- Purpose: keep welding current out of a robot's bearings. The part sits between the tool flange and the torch's metal bracket.
- Flange side, from its centre: recess 25 mm across and 5 mm deep; four M6 threads on a 40 mm circle; a 6 mm dowel 20 mm out, at 45° to the nearest threads, standing 8 mm proud.
- Bracket side: a bar 20 mm wide lies square to the dowel's direction. It is held by two M6 screws 13 mm either side of the centre and located by 5 mm dowels at the centre and 23.5 mm out.
- Load: 50 N, up to 140 mm from the centre, with frequent removal of the bracket.
- Voltage below 120 V. Warm, with spatter.
- One per robot, 1,200 a year.

The part must insulate, stay flat under screws and stand warmth. Phenolic laminate does all three. It is turned from rod, then drilled.

A 24.95 mm spigot, 4 mm long, centres it in the flange. The flange screws sit in 13 mm counterbores, 10 mm deep, so that their heads stay below the live bracket. Those counterbores reach 26.5 mm from the centre, which sets the diameter: 58 mm leaves a 2.5 mm wall.

Threads cut in laminate would wear out with repeated removal. The bracket's two holes are therefore tapped M10 × 1.25 to take solid steel inserts for its M6 screws. The load of 50 N × 0.14 m = 7 Nm can tilt the bar over its long edge, 10 mm from the screws, and then pulls each insert with about 350 N.

The body is 18 mm thick. Flange screws and bracket screws enter from the same side but never meet, and the tapped holes stop short of the flange.

CAD program (FreeCAD, mm):

```python
"""Tool insulator."""

import FreeCAD as App
import Part
from FreeCAD import Vector
from math import cos, radians, sin, tan

lead_in = 0.5


def polar(r, angle):
    return r * cos(radians(angle)), r * sin(radians(angle))


def bolt_circle(d, count, start=0):
    return [polar(d / 2, start + 360 * k / count) for k in range(count)]


flange_screws, flange_dowel = bolt_circle(40, 4, 45), [(20, 0)]
insulator_height = 18
bracket_screws = [(0, -13), (0, 13)]
bracket_dowels = [(0, 0), (0, -23.5)]
insert_length = 10


def spun(line):
    """The solid between an (r, z) line and the axis."""
    points = [Vector(r, 0, z) for r, z in line]
    face = Part.Face(Part.makePolygon(points + points[:1]))
    return face.revolve(Vector(0, 0, 0), Vector(0, 0, 1), 360)


def bore(at, d, top, depth):
    """Plain holes with a flat floor."""
    return [Part.makeCylinder(d / 2, depth, Vector(x, y, top - depth)) for x, y in at]


def piloted(at, d, top, depth, pilot_d, pilot_depth):
    """Holes brought to size above the drilled hole that a tap or reamer needs."""
    point = pilot_d / 2 / tan(radians(140 / 2))
    hole = spun([
        (0, -pilot_depth - point),
        (pilot_d / 2, -pilot_depth),
        (pilot_d / 2, -depth),
        (d / 2, -depth),
        (d / 2, 0),
        (0, 0),
    ])
    return [hole.translated(Vector(x, y, top)) for x, y in at]


def tap(at, d, top, depth, pitch):
    return piloted(at, d, top, depth, round(d - pitch + 0.01, 1), depth + 1.5 * pitch + 0.2)


def ream(at, d, top, depth):
    return piloted(at, d, top, depth, d - 0.15, depth + 1)


# Edges that lead into a mate are chamfered
spigot_r, flange_r = 24.95 / 2, 58 / 2
insulator_outside = [
    (0, -4),
    (spigot_r - lead_in, -4),
    (spigot_r, -4 + lead_in),
    (spigot_r, 0),
    (flange_r - lead_in, 0),
    (flange_r, lead_in),
    (flange_r, insulator_height - lead_in),
    (flange_r - lead_in, insulator_height),
    (0, insulator_height),
]

insulator_cuts = (
    bore(flange_screws, 6.6, insulator_height, 19)
    + bore(flange_screws, 13, insulator_height, 10)  # milled, with a flat floor
    + tap(bracket_screws, 10, insulator_height, insert_length + 2, 1.25)
    + ream(flange_dowel, 6, insulator_height, 19)
    + ream(bracket_dowels, 5, insulator_height, 10)
)

part = spun(insulator_outside)
for tool in insulator_cuts:
    part = part.cut(tool)

result = part.removeSplitter()
Part.show(result)
```
